- Two small gears pass the drive from one rotor's gear to the other's and reverse it. One piece must serve in both places, turned over.
- Datum: the lower of two fixed thrust faces, 5.6 mm apart.
- Axle: fixed steel pin, 1 mm.
- Rotor gears: acetal, module 0.3, 20°, 56 teeth, 17.5 mm outside, centres 10.5 mm away. Their teeth lie at 0.4 to 1.6 mm and at 4.1 to 5.3 mm. Each idler may touch only one of them.
- The idlers' axles are 4.2 mm apart.
- Up to 12,000 rpm; 0.75 mN m in hover, about 1 at full lift. Greased.
- 400,000 a year, two in each toy.

The centres fix the teeth: 4.2 mm between equal wheels at module 0.3 means 14 teeth. What remains is how far up they reach.

I make them 3.2 mm wide on a piece 5.3 mm long. With one idler upright and one turned over, their teeth overlap by 1.1 mm, and by 0.8 mm when the end play is at its worst. With the end play centred, each stops at least 0.65 mm short of the rotor gear it must miss. Above the teeth a 2.6 mm hub continues to the thrust face and passes that gear's tips with 0.45 mm to spare.

Nylon runs well against the acetal gears. Where the idlers meet each other it is nylon on nylon, so the grease matters. The load is small: even at full lift, 1 mN m at 2.1 mm is 0.48 N on a tooth.

The bore is 1.06 mm, tight enough to hold the mesh. The gate sits in a notch 0.5 mm deep, so its stub never rubs on the thrust face.

The part in CadQuery (millimetres):

```python
"""Idler, upright. z = 0 is its toothed end, 0.15 mm above the lower thrust face when the end play is centred; turned over, that end lies as far below the upper face."""

import math
import cadquery as cq

LEAD_IN, FLARE = 0.3, 0.2  # a bore's mouth: so long, and so much wider a side
GEAR_PLAY = 0.06
MODULE, PRESSURE_ANGLE, DEDENDUM = 0.3, 20, 1.35
IDLER_TEETH = 14
IDLER_TOOTH = (1.05, 0.05)
IDLER_W = 3.2
IDLER_LENGTH = 5.3
IDLER_HUB_D = 2.6
GATE_SINK = 0.5
AXLE_D = 1


def gear_outline(teeth, addendum, thinning):
    """Involute teeth; one lies on +x."""
    pitch, angle = MODULE * teeth / 2, math.radians(PRESSURE_ANGLE)
    base, root, tip = pitch * math.cos(angle), pitch - MODULE * DEDENDUM, pitch + MODULE * addendum
    involute = lambda r: math.tan(a := math.acos(min(base / r, 1))) - a
    half = lambda r: (MODULE * math.pi / 2 - thinning) / (2 * pitch) + involute(pitch) - involute(r)
    polar = lambda r, a: (r * math.cos(a), r * math.sin(a))
    middle, step = (base + tip) / 2, 2 * math.pi / teeth
    outline = cq.Workplane("XY").moveTo(*polar(root, -half(base)))
    for k in range(teeth):
        a = k * step
        if k > 0:
            outline = outline.lineTo(*polar(root, a - half(base)))
        outline = (
            outline.lineTo(*polar(base, a - half(base)))
            .threePointArc(polar(middle, a - half(middle)), polar(tip, a - half(tip)))
            .lineTo(*polar(tip, a + half(tip)))
            .threePointArc(polar(middle, a + half(middle)), polar(base, a + half(base)))
            .lineTo(*polar(root, a + half(base)))
        )
    return outline.close()


def bored(d, foot, top, lead=LEAD_IN):
    """A bore with a lead-in at its foot."""
    return (
        cq.Workplane("XZ")
        .polyline([(0, foot), (d / 2 + FLARE, foot), (d / 2, foot + lead), (d / 2, top), (0, top)])
        .close()
        .revolve(360, (0, 0, 0), (0, 1, 0))
    )


hub = cq.Workplane("XY").circle(IDLER_HUB_D / 2).extrude(IDLER_LENGTH)
gate = (
    cq.Workplane("XY", origin=(IDLER_HUB_D / 2, 0, IDLER_LENGTH - GATE_SINK))
    .box(IDLER_HUB_D - AXLE_D, AXLE_D, GATE_SINK, centered=(True, True, False))
)

idler = (
    gear_outline(IDLER_TEETH, *IDLER_TOOTH)
    .extrude(IDLER_W)
    .union(hub)
    .cut(gate)  # keeps the gate off the running face
    .cut(bored(AXLE_D + GEAR_PLAY, 0, IDLER_LENGTH))
)

result = idler
```
